Design the fixed half of a folding arm joint for a spraying drone, 1,800 a year. The datum is the arm's axis at the face where the halves meet; x runs outward. A 40 mm aluminium tube enters from inboard up to x = −40, held by two M4 cross bolts at x = −88 and −52. The moving half has a 22 mm tongue with a 1 mm washer on each side. It turns up to 138° on a 6 mm pin with a 12 mm shoulder at x = −27, 26.5 mm off the axis; the fixed half must keep the pin's 13 mm hexagon head from turning. A hand-turned sleeve with an M56 × 2 internal thread reaches back to x = −12 and locks the halves; an M8 × 16 ball plunger, 30.5 mm off the axis opposite the pin, drops into dimples in its end. Cables with 25 mm plugs pass through. Lift of 230 N acts at x = 656, in pesticide spray and dust.

One profile in 6061-T6 gives the collar, the hinge lug and the boss for the plunger; the rest is turned away from both ends, then slotted.

The tube sits in a 72 mm deep, 40.1 mm socket of 46 mm outside diameter. At the inner cross bolt, 230 × 0.744 = 171 N·m makes about 42 MPa there before the bolt holes.

The lug is 38 mm wide, with a 24 mm slot for tongue and washers. The slot's end also stops the fold. One cheek is bored 12 mm for the pin's shoulder, the other 6 mm. The collar's flat beside the lug, 6.7 mm from the pin's axis, keeps the pin's head from turning.

The thread is 10 mm long with a relief behind it. Beside the slot it runs out on a flat, so no sharp edge scrapes the sleeve. Hard anodising protects thread and cheeks from wear. The M56 and M8 threads are cut 0.1 mm looser in diameter, to leave room for the coat.

The through bore is 38 mm and chamfered at the mouth, where cables slide as the arm folds. A wider recess inside the collar saves mass.

CAD program (FreeCAD, mm):

```python
"""Hinge root."""

import math

import FreeCAD as App
import Part
from FreeCAD import Vector

TUBE_D = 40
FIT_HOLE = 4.2
ROOT_END, ROOT_D, ROOT_BORE, ROOT_SEAT = -112, 46, 38, -40
ROOT_RECESS = (-35, -17, 46)  # from, to, diameter: the collar is hollowed
COLLAR_FROM, COLLAR_TO, COLLAR_D = -42, -13, 60
THREAD_D = 56
THREAD_LENGTH = 10
RELIEF_D = 53
THREAD_FLAT = 23.7
CROSS_BOLTS, CROSS_FLAT, SPOT_D = (-88, -52), 22, 10
PIN_X = -27
PIN_Y = 26.5
PIN_D = 6
LUG_HALF, LUG_FROM, LUG_Y, LUG_CORNER = 19, 19.8, 37, 3
TONGUE_T = 22
TONGUE_FROM = 14
EYE_R = 6.5
THRUST_T = 1
SLOT_W = TONGUE_T + 2 * THRUST_T
SLOT_FLOOR, SLOT_END, SLOT_CUTTER = TONGUE_FROM - 0.5, PIN_X - EYE_R - 0.7, 6  # the tongue stops on the slot's end
MOUTH_CHAMFER = 1.4  # on the bore's mouth, where the sleeved leads slide out as the arm folds
DETENT_R = 30.5
DETENT_BOSS = 13
DETENT_THREAD = 8
PIN_SHOULDER_D = 12
SIDES = (1, -1)


def turned(points):
    """A closed polygon of (x, radius) points, revolved about the x axis."""
    corners = [Vector(x, r, 0) for x, r in points]
    face = Part.Face(Part.makePolygon(corners + corners[:1]))
    return face.revolve(Vector(0, 0, 0), Vector(1, 0, 0), 360)


def line(start, end):
    return Part.LineSegment(start, end).toShape()


def arc(centre, start, end):
    """The shorter arc about a centre."""
    middle = (start - centre) + (end - centre)
    middle.normalize()
    return Part.Arc(start, centre + middle * (start - centre).Length, end).toShape()


RIGHT = Vector(1, 0, 0)
UP = Vector(0, 0, 1)
ROOT_OUTSIDE = [(ROOT_END, ROOT_D / 2 - 0.5), (ROOT_END + 0.5, ROOT_D / 2), (COLLAR_FROM, ROOT_D / 2)]
ROOT_NOSE = [
    (COLLAR_TO, RELIEF_D / 2), (-THREAD_LENGTH, RELIEF_D / 2), (-THREAD_LENGTH, THREAD_D / 2), (-1.5, THREAD_D / 2), (0, THREAD_D / 2 - 1.5),
]
ROOT_INSIDE = [(ROOT_END, TUBE_D / 2 + 0.55), (ROOT_END + 0.5, TUBE_D / 2 + 0.05), (ROOT_SEAT, TUBE_D / 2 + 0.05), (ROOT_SEAT, ROOT_BORE / 2),
    (-MOUTH_CHAMFER, ROOT_BORE / 2), (0, ROOT_BORE / 2 + MOUTH_CHAMFER)]
ROOT_SPOTS = [(x, s) for x in CROSS_BOLTS for s in SIDES]
SLOT_CORNERS = [(SLOT_END + 2, s * (SLOT_W / 2 - 2)) for s in SIDES]


def collar_section():
    """The collar's face at COLLAR_FROM: a flatted disc with the lug and the detent's boss."""
    def at(y, z):
        return Vector(COLLAR_FROM, y, z)

    collar_r, boss_r = COLLAR_D / 2, DETENT_BOSS / 2
    edge_r, boss_fillet = 0.5, 3
    axis, boss = at(0, 0), at(-DETENT_R, 0)

    # centres of the roundings on the disc's edge and beside the boss
    edge_y = LUG_FROM - edge_r
    edge_z = math.sqrt((collar_r - edge_r) ** 2 - edge_y ** 2)
    reach = collar_r + boss_fillet
    fillet_y = -(reach ** 2 + DETENT_R ** 2 - (boss_r + boss_fillet) ** 2) / (2 * DETENT_R)
    fillet_z = math.sqrt(reach ** 2 - fillet_y ** 2)

    edges = [line(at(LUG_Y, LUG_CORNER - LUG_HALF), at(LUG_Y, LUG_HALF - LUG_CORNER))]
    boss_ends = []
    for s in SIDES:
        lug_end = at(LUG_Y, s * (LUG_HALF - LUG_CORNER))
        lug_side = at(LUG_Y - LUG_CORNER, s * LUG_HALF)
        lug_root = at(LUG_FROM + edge_r, s * LUG_HALF)
        flat_in = at(LUG_FROM, s * (LUG_HALF + edge_r))
        flat_out = at(LUG_FROM, s * edge_z)
        edge_centre = at(edge_y, s * edge_z)
        fillet_centre = at(fillet_y, s * fillet_z)
        disc_start = axis + (edge_centre - axis) * (collar_r / (collar_r - edge_r))
        disc_end = axis + (fillet_centre - axis) * (collar_r / reach)
        boss_end = boss + (fillet_centre - boss) * (boss_r / (boss_r + boss_fillet))
        edges += [
            arc(at(LUG_Y - LUG_CORNER, s * (LUG_HALF - LUG_CORNER)), lug_end, lug_side),
            line(lug_side, lug_root),
            arc(at(LUG_FROM + edge_r, s * (LUG_HALF + edge_r)), lug_root, flat_in),
            line(flat_in, flat_out),
            arc(edge_centre, flat_out, disc_start),
            arc(axis, disc_start, disc_end),
            arc(fillet_centre, disc_end, boss_end),
        ]
        boss_ends.append(boss_end)
    edges.append(Part.Arc(boss_ends[0], at(-DETENT_R - boss_r, 0), boss_ends[1]).toShape())
    return Part.Face(Part.Wire(Part.sortEdges(edges)[0]))


def barrel(point, along, d, length):
    """A cylinder from a point along a direction."""
    return Part.makeCylinder(d / 2, length, Vector(*point), along)


root = turned([(ROOT_END, 0), *ROOT_OUTSIDE, (COLLAR_TO, ROOT_D / 2), *ROOT_NOSE, (0, 0)])
collar = collar_section().extrude(Vector(COLLAR_TO - COLLAR_FROM, 0, 0))
root = root.fuse(collar).removeSplitter()
root = root.cut(turned([(ROOT_END, 0), *ROOT_INSIDE, (0, 0)]))
start, end, d = ROOT_RECESS
root = root.cut(barrel((start, 0, 0), RIGHT, d, end - start))
root = root.cut(Part.makeBox(THREAD_LENGTH, THREAD_D, THREAD_D, Vector(-THREAD_LENGTH, THREAD_FLAT, -THREAD_D / 2)))
root = root.cut(barrel((COLLAR_FROM, -DETENT_R, 0), RIGHT, DETENT_THREAD, COLLAR_TO - COLLAR_FROM))  # M8

slot = Part.makeBox(-SLOT_END, SLOT_W, LUG_Y, Vector(SLOT_END, -SLOT_W / 2, 0))
for x, y in SLOT_CORNERS:
    slot = slot.fuse(barrel((x, y, 0), UP, SLOT_CUTTER, LUG_Y))
slot = slot.removeSplitter()
slot.Placement = App.Placement(Vector(0, SLOT_FLOOR, 0), App.Rotation(Vector(1, 0, 0), -90))
root = root.cut(slot)

root = root.cut(barrel((PIN_X, PIN_Y, 0), UP, PIN_SHOULDER_D, LUG_HALF))
root = root.cut(barrel((PIN_X, PIN_Y, -LUG_HALF), UP, PIN_D, LUG_HALF))
for x, s in ROOT_SPOTS:
    root = root.cut(barrel((x, s * CROSS_FLAT, 0), Vector(0, s, 0), SPOT_D, 2))
    root = root.cut(barrel((x, s * CROSS_FLAT, 0), Vector(0, -s, 0), FIT_HOLE, CROSS_FLAT))

result = root.removeSplitter()
Part.show(result)
```
